Each of twelve shafts in a decapping head, 9 mm apart, turns a sprung bit that unscrews one tube cap. Heights are from the lower face of its lower bearing. Two bearings, 4 x 7 x 2.5 mm, sit at 0 to 2.5 and 21.5 to 24, with inner rings 4.96 mm across; the lower one must locate the shaft. A gear with a 3 mm bore, chamfered to 3.6 mm at both ends, 8 mm long, sits above the upper bearing, under a plate at 34. Below, a bit with a 4 mm bore slides on the shaft. It hangs on a 1.5 mm cross pin at -16, its upper edge at rest at -12.5, and it must be stopped after rising 8.5 mm. Its spring, 3.7 mm across, pushes up on the shaft's end at -25 with up to 7.8 N. The torque peaks at 0.2 N·m, at 150 rpm, near liquid samples. That makes 3,600 shafts a year.

Apart from one cross hole, everything on this shaft is round and in line, so it is turned from stainless 303 bar, ground on its seats and passivated. It is 57.5 mm long.

A collar, 4.8 mm across and 1.5 mm high, rests under the lower bearing's inner ring and takes the spring's push. Above it the shaft is 3.98 mm, so both bearings slip on and are bonded, the upper one where it stands. The gear stops on a shoulder of its own at 24.5, 0.5 mm above that bearing, so that pressing it on puts no load through the bearings. The shoulder's chamfer is only 0.05 mm, because the gear's bore opens to 3.6 mm: a 0.2 mm chamfer would leave a face 3.58 mm across, and the gear would find no flat there. The face is 3.88 mm across, which gives the gear a ledge 0.14 mm wide all round.

The gear seat is 3.012 mm for the first 4 mm, a light press, and 2.98 mm beyond that as a pilot. It is also the thinnest section: 200 N·mm / 5.4 mm³ = 37 MPa.

Below the collar the shaft is 3.97 mm, for the bit to slide. A 1.5 mm hole crosses it at -16. A groove 3.2 mm in diameter takes a retaining ring whose lower face lies at -4, where it ends the bit's 8.5 mm rise.

CAD program (FreeCAD, mm):

```python
"""Spindle."""

import FreeCAD as App
import Part
from FreeCAD import Vector

SLIP = 0.02

SPACER_H = 10
BASE_T, DECKER_T = 8, 6
MID_Z = BASE_T + SPACER_H
GEAR_L = 8
GEAR_BORE = 3
GEAR_PRESS, GEAR_GRIP = 0.012, 4
GEAR_Z = MID_Z + DECKER_T + 0.5
SPINDLE_BEARING = (4, 7, 2.5)
SPINDLE_END = -25
PIN_Z = -16
PIN_D = 1.5
BIT_TOP = -12.5
FLOAT = 8.5
FLOAT_CLIP = (3.2, 7, 0.6)


def turned(*profile):
    """Revolves (diameter, z) points about z."""
    points = [Vector(d / 2, 0, z) for d, z in profile]
    half = Part.Face(Part.makePolygon(points + points[:1]))
    return half.revolve(Vector(0, 0, 0), Vector(0, 0, 1), 360)


def groove(d, zs, outside):
    return turned((d, zs[0]), (outside, zs[0]), (outside, zs[1]), (d, zs[1]))


SPINDLE_D, SPINDLE_TOP, SLIDE_D, COLLAR_D, COLLAR_H = SPINDLE_BEARING[0] - SLIP, GEAR_Z + GEAR_L, SPINDLE_BEARING[0] - 0.03, 4.8, 1.5
JOURNAL_D, PILOT_D, FLOAT_GROOVE = GEAR_BORE + GEAR_PRESS, GEAR_BORE - SLIP, (BIT_TOP + FLOAT - 0.02, BIT_TOP + FLOAT + FLOAT_CLIP[2] + 0.02)
SPINDLE_FOOT = [(SLIDE_D - 0.6, SPINDLE_END), (SLIDE_D, SPINDLE_END + 0.3), (SLIDE_D, -COLLAR_H), (COLLAR_D, -COLLAR_H)]
SPINDLE_HEAD = [(PILOT_D - 0.6, SPINDLE_TOP), (PILOT_D, SPINDLE_TOP - 0.3), (PILOT_D, GEAR_Z + GEAR_GRIP + 0.2), (JOURNAL_D, GEAR_Z + GEAR_GRIP), (JOURNAL_D, GEAR_Z),
                (SPINDLE_D - 0.1, GEAR_Z), (SPINDLE_D, GEAR_Z - 0.05), (SPINDLE_D, 0), (COLLAR_D, 0)]  # a small chamfer, which leaves the gear a ledge

spindle = turned((0, SPINDLE_END), *SPINDLE_FOOT, *SPINDLE_HEAD[::-1], (0, SPINDLE_TOP))
spindle = spindle.cut(groove(FLOAT_CLIP[0], FLOAT_GROOVE, COLLAR_D))
spindle = spindle.cut(Part.makeCylinder(PIN_D / 2, 2 * SPINDLE_D, Vector(0, -SPINDLE_D, PIN_Z), Vector(0, 1, 0)))

result = spindle
Part.show(result)
```
